- Carries one drive wheel of a robot vacuum cleaner and turns it.
- Datum: the inboard face of the drive's last gear; outboard is plus; mm.
- Gear: 0 to 9.6, with a hexagonal socket 6.1 across flats and 4 deep at the inboard end, then a 5.15 bore.
- Bushes, 5 bore: −5.1 to −0.1 and 9.8 to 14.8.
- Wheel hub: pressed on from inboard. Its bore is 4.56 from −24.2 to −16.7, and widens from there to 4.86 at its mouth at −9.2. The tyre's middle is at −16.2.
- Nothing may pass 18.
- Loads: 40 N at the tyre, when the 3.3 kg robot stands on one wheel, with a quarter added; 0.6 N m peak; 70 rpm.
- Household dust and damp.
- 60,000 a year.

Three diameters on one line, at 60,000 a year, suit cold heading: two blows form the shape from wire and waste nothing. Zinc plating keeps off rust.

The journals are 4.96 mm for the 5 mm bushes. The worst bending is at the inboard bush's middle, 13.6 mm from the tyre's: 40 × 13.6 / 12 = 45 MPa, far below what the steel yields at.

A hexagon of 6 mm, 4 mm long, fills the gear's socket, which drives it without a key or a tight press in plastic. It is also wider than the bush's bore, so the wheel can't pull the axle out inboard.

The wheel's end steps down to 4.6 mm, so that it passes the bush before it meets the hub. It is knurled there, because 0.6 N m means 0.6 / 0.0023 = 260 N round its surface, more than a smooth press fit in plastic should be trusted with. The whole axle is 40.3 mm long.

The step lies just outside the hub: it widens from 4.6 mm at −9.2, the hub's mouth, to 4.96 mm at −8.7. If it lay 1 mm further inboard, the full 4.96 mm would begin 0.5 mm inside the mouth, which is only 4.86 mm wide, and would stretch the plastic there by 2%.

CAD program (CadQuery, mm):

```python
"""Axle."""

import math
import cadquery as cq

LEVEL = 2.2
AXLE_D = 5
AXLE_END = 4.6
AXLE_HEX = 6


def make_axle():
    """Knurled end for the wheel, journal, collar, journal. Outboard is +z; the brief's datum, the gear's inboard face, lies at z = LEVEL. The step to the first journal starts at the hub's mouth, z = -7."""
    r, end = AXLE_D / 2 - 0.02, AXLE_END / 2
    axle = (
        cq.Workplane("XZ")
        .polyline([(0, -22), (end - 0.4, -22), (end, -21.3), (end, -7), (r, -6.5), (r, 17.8), (r - 0.5, 18.3), (0, 18.3)])
        .close()
        .revolve(360, (0, 0, 0), (0, 1, 0))
    )
    collar = cq.Workplane("XY").workplane(offset=LEVEL).polygon(6, AXLE_HEX / math.cos(math.pi / 6)).extrude(4)
    return axle.union(collar)


result = make_axle()
```
